The operator of a 210 kg push-around machine stands behind a cabinet 825 mm high, and reads, steers and pushes at a console on top of it. This part is the console's front, face and top; side cheeks and a back plate are welded to it. It carries a touchscreen (178 x 126 mm cutout, M4 holes on 190 x 110), eight 22 mm panel buttons, a battery gauge (52 x 22 mm cutout) and two bow handles with M5 holes 186 mm apart, each pushed with up to 150 N. The cabinet's flat top is 440 mm wide; 224 mm from its front edge a moving strut's seal begins. Rain and wet gloves are normal. 200 a year.

One folded sheet leaves no seam across the face, where water lands. Only the cheeks' welds run along its edges, and they must be unbroken to keep rain out. DC01 steel, 1.5 mm thick, is laser-cut with all its openings and then bent three times: a 23 mm upright front, a face at 55 degrees, a flat top and a short return down the back. It is painted once cheeks and back plate are welded on, as bare DC01 rusts in the rain. It is 387 mm wide, 187 mm deep and 210 mm high, so it stays on the flat top and clear of the strut's seal. The face rises from 848 to 1,035 mm above the floor, where a standing operator looks down on it.

The screen sits in the middle, with three buttons on each side and two below it; the gauge takes the lower left corner. The handles go outermost, 181 mm from the middle. Their holes are then only 12.5 mm from the welded cheeks, so the thin sheet hardly flexes when someone pushes. Those four holes take clinch nuts, because 1.5 mm is too thin to thread.

CAD program (CadQuery, mm):

```python
"""Console shell. Origin: the middle of its lower front edge."""

import math
import cadquery as cq

RIGHT = (1, 0, 0)
SIDES = (-1, 1)
CLINCH = {4: (5.4, 7.9), 5: (6.4, 8.7)}  # hole, body
CLEAR = {3: 3.4, 4: 4.5, 5: 5.5, 6: 6.6, 8: 9, 10: 11, 12: 13, 16: 16.5, 25: 25.5}
PANEL_HOLE = 22.3
SKIN = 1.5
SKIN_R = 1.5
TOP = 825
CONSOLE_X, CONSOLE_D, CONSOLE_FOOT, CONSOLE_TOP, SLOPE = 195, 187, 848, 1035, 55
CONSOLE_BROW = (CONSOLE_TOP - CONSOLE_FOOT) / math.tan(math.radians(SLOPE))
CONSOLE_RETURN = 15
FACE = cq.Plane((0, 0, CONSOLE_FOOT - TOP), RIGHT, (0, -math.sin(math.radians(SLOPE)), math.cos(math.radians(SLOPE))))
SCREEN_V = 122
SCREEN_CUT = (178, 126)
SCREEN_SCREWS = (190, 110)
BUTTON_X, BUTTON_V, LOW_BUTTONS = 148, (77, 128, 179), [(-40, 22), (40, 22)]
BUTTONS = [(s * BUTTON_X, v) for s in (1, -1) for v in BUTTON_V[::-1]] + LOW_BUTTONS
GAUGE, GAUGE_CUT = (-137, 21), (52, 22)
HANDLE_X = 181
HANDLE_V = 115
HANDLE_SPAN = 186


def grid(a, b):
    return [(s * a / 2, t * b / 2) for s in SIDES for t in SIDES]


CONSOLE_LINE = [(CONSOLE_D, CONSOLE_TOP - TOP - CONSOLE_RETURN), (CONSOLE_D, CONSOLE_TOP - TOP), (CONSOLE_BROW, CONSOLE_TOP - TOP), (0, CONSOLE_FOOT - TOP), (0, 0)]
# the inner side of the sheet, mitred at the bends
CONSOLE_INSIDE = [
    (CONSOLE_D - SKIN, CONSOLE_TOP - TOP - CONSOLE_RETURN),
    (CONSOLE_D - SKIN, CONSOLE_TOP - TOP - SKIN),
    (CONSOLE_BROW + SKIN * math.tan(math.radians(SLOPE / 2)), CONSOLE_TOP - TOP - SKIN),
    (SKIN, CONSOLE_FOOT - TOP - SKIN * math.tan(math.radians((90 - SLOPE) / 2))),
    (SKIN, 0),
]
SCREEN_HOLES = [(x, SCREEN_V + v) for x, v in grid(*SCREEN_SCREWS)]
HANDLE_SCREWS = [(x, HANDLE_V + v) for x, v in grid(2 * HANDLE_X, HANDLE_SPAN)]

part = (
    cq.Workplane("YZ", origin=(SKIN - CONSOLE_X, 0, 0))
    .polyline(CONSOLE_LINE + CONSOLE_INSIDE[::-1])
    .close()
    .extrude(2 * (CONSOLE_X - SKIN))
)
for line, radius in ((CONSOLE_INSIDE, SKIN_R), (CONSOLE_LINE, SKIN_R + SKIN)):
    for y, z in line[1:-1]:
        part = part.edges(cq.selectors.NearestToPointSelector((0, y, z))).fillet(radius)

openings = (
    cq.Sketch()
    .push([(0, SCREEN_V)])
    .rect(*SCREEN_CUT)
    .reset()
    .vertices()
    .fillet(2)
    .reset()
    .push(SCREEN_HOLES)
    .circle(CLEAR[4] / 2)
    .reset()
    .push(BUTTONS)
    .circle(PANEL_HOLE / 2)
    .reset()
    .push(HANDLE_SCREWS)
    .circle(CLINCH[5][0] / 2)
    .reset()
    .push([GAUGE])
    .rect(*GAUGE_CUT)
    .reset()
)
part = part.cut(cq.Workplane(FACE).placeSketch(openings).extrude(-SKIN))

result = part
```
